- Needed: 200 a year, to lift a 1.2 kg quartz furnace plug and draw it from its tube.
- Stands on two round quartz glass feet, 10 mm across, centred at x = ±35 mm. Datum: the plane of their tops, which lies 3 mm above the plug's flat end.
- Gloved fingers or a hook of 6 mm wire must pass under it: at least 50 x 25 mm clear above the flat end.
- May rise no more than 57 mm above the datum.
- Brief loads at the middle of the grip: 200 N away from the plug, or 150 N sideways, square to the plane through the feet.
- Sees vacuum, oxygen and furnace heat, and must not contaminate the process.

One quartz glass rod, flame-bent twice over a graphite jig, gives a squared U that joins its feet as the same glass. Both legs lie in one plane and end level.

The sideways load settles the rod. With 10 mm rod and the grip's centre line 32 mm up, each leg sees 150 x 32/2/98 = 24 MPa, which leaves room for the local peak at the joint under the 48 MPa design strength. An 8 mm rod would have none left. Pulled at mid-span, the bar sees between 18 MPa with rigid corners and 36 MPa with free ones.

The top stands 37 mm above the feet, well below the limit, because height is leverage. That still leaves an opening of 60 x 30 mm above the plug. The bends have a 15 mm centre-line radius, the tightest our jig makes. Their 10 mm inner curves stay clear of the 50 x 25 mm asked for.

CAD program (FreeCAD, mm):

```python
"""Handle."""

import math

import FreeCAD as App
import Part
from FreeCAD import Vector

ROD_D = 10
HANDLE_W = 80
HANDLE_H = 40
BEND_R = 1.5 * ROD_D
FOOT_R = 3  # weld fillet under each leg, laid on the plug before the handle comes
LEG_X = (HANDLE_W - ROD_D) / 2
LEG_H = HANDLE_H - FOOT_R - ROD_D / 2

# Centre line of the rod, with the bends drawn in
bend_x = LEG_X - BEND_R
bend_z = LEG_H - BEND_R
mid = BEND_R * math.sqrt(0.5)

p1 = Vector(-LEG_X, 0, 0)
p2 = Vector(-LEG_X, 0, bend_z)
p3 = Vector(-bend_x, 0, LEG_H)
p4 = Vector(bend_x, 0, LEG_H)
p5 = Vector(LEG_X, 0, bend_z)
p6 = Vector(LEG_X, 0, 0)

path = Part.Wire([
    Part.LineSegment(p1, p2).toShape(),
    Part.Arc(p2, Vector(-bend_x - mid, 0, bend_z + mid), p3).toShape(),
    Part.LineSegment(p3, p4).toShape(),
    Part.Arc(p4, Vector(bend_x + mid, 0, bend_z + mid), p5).toShape(),
    Part.LineSegment(p5, p6).toShape(),
])

profile = Part.Wire(Part.makeCircle(ROD_D / 2, p1, Vector(0, 0, 1)))
handle = path.makePipeShell([profile], True, False)

result = handle
Part.show(result)
```
